Each end of a high-pressure spray lance needs a fitting that joins its inner pipe to a screwed-on connector. Datum: the sealing shoulder, with the connector ahead of it and the lance behind.

Ahead: a G1/4 port with 12 mm of full thread, sealed by a 2 mm bonded washer of 13.2 mm lip bore against the shoulder. Behind: a stainless pipe, 8 mm outside and 6 inside, whose end lies 24 mm back; it is to be welded. Round it runs a stiffening tube of 19 mm bore, which starts 14 mm back and is bonded on.

Water at 200 bar, 15 L/min, with cleaning agents. A mechanic must be able to hold the fitting while he tightens the connector, so that the pipe isn't twisted. Two a machine, 600 a year.

The fitting is welded to a stainless pipe and wetted by cleaning agents, so it is 304 too, turned from bar.

Ahead of the shoulder the G1/4 end is 12 mm long, of which a relief at its root takes 2.5, so that the washer seats flat. That relief is the weakest section. The water pushes with 20 MPa × 137 mm² = 2.7 kN on 78 mm², which gives 35 MPa.

The body is 18.9 mm across and 34 mm long. Its last 20 mm enter the 19 mm tube and leave a thin glue gap. The part outside carries two flats, 16 mm across and 10 wide, for a second spanner.

The pipe sits 10 mm deep in an 8.1 mm socket. The rear end tapers to a thin lip round it, so the weld heats two walls of similar thickness. A 5 mm bore carries the water through.

CAD program (build123d, mm):

```python
"""Lance end."""

from build123d import *

LINER_D = 8
G14_D = 13.16
G14_L = 12
LANCE_END_D, LANCE_END_L, LINER_LAP, WATER_D = 18.9, 34, 10, 5  # shoulder to ISO 1179
LANCE_FLATS = 16
LANCE_FLAT_ZS = (-13, -3)
BOTTOM = (Align.CENTER, Align.CENTER, Align.MIN)


def half_section(points, along_x=False):
    """The section of a turned piece, from (radius, station) corners, about Z or about X."""
    with BuildSketch(Plane.XZ) as section:
        Polygon(*[(s, r) if along_x else (r, s) for r, s in points], align=None)
    return section.sketch


LANCE_END_OUTSIDE = [(G14_D / 2 - 1, G14_L), (G14_D / 2, G14_L - 1), (G14_D / 2, 2.5), (G14_D / 2 - 1, 2.5), (G14_D / 2 - 1, 0), (LANCE_END_D / 2, 0), (LANCE_END_D / 2, -LANCE_END_L + 3), (LINER_D / 2 + 1.5, -LANCE_END_L)]
LANCE_END_INSIDE = [(WATER_D / 2, G14_L), (WATER_D / 2, LINER_LAP - LANCE_END_L), (LINER_D / 2 + 0.05, LINER_LAP - LANCE_END_L), (LINER_D / 2 + 0.05, -LANCE_END_L)]

with BuildPart() as end:
    revolve(half_section(LANCE_END_OUTSIDE + LANCE_END_INSIDE[::-1]), Axis.Z)
    with Locations(*[(side * (LANCE_FLATS + LANCE_END_D) / 2, 0, LANCE_FLAT_ZS[0]) for side in (-1, 1)]):
        Box(LANCE_END_D, LANCE_END_D, LANCE_FLAT_ZS[1] - LANCE_FLAT_ZS[0], align=BOTTOM, mode=Mode.SUBTRACT)

result = end.part
```
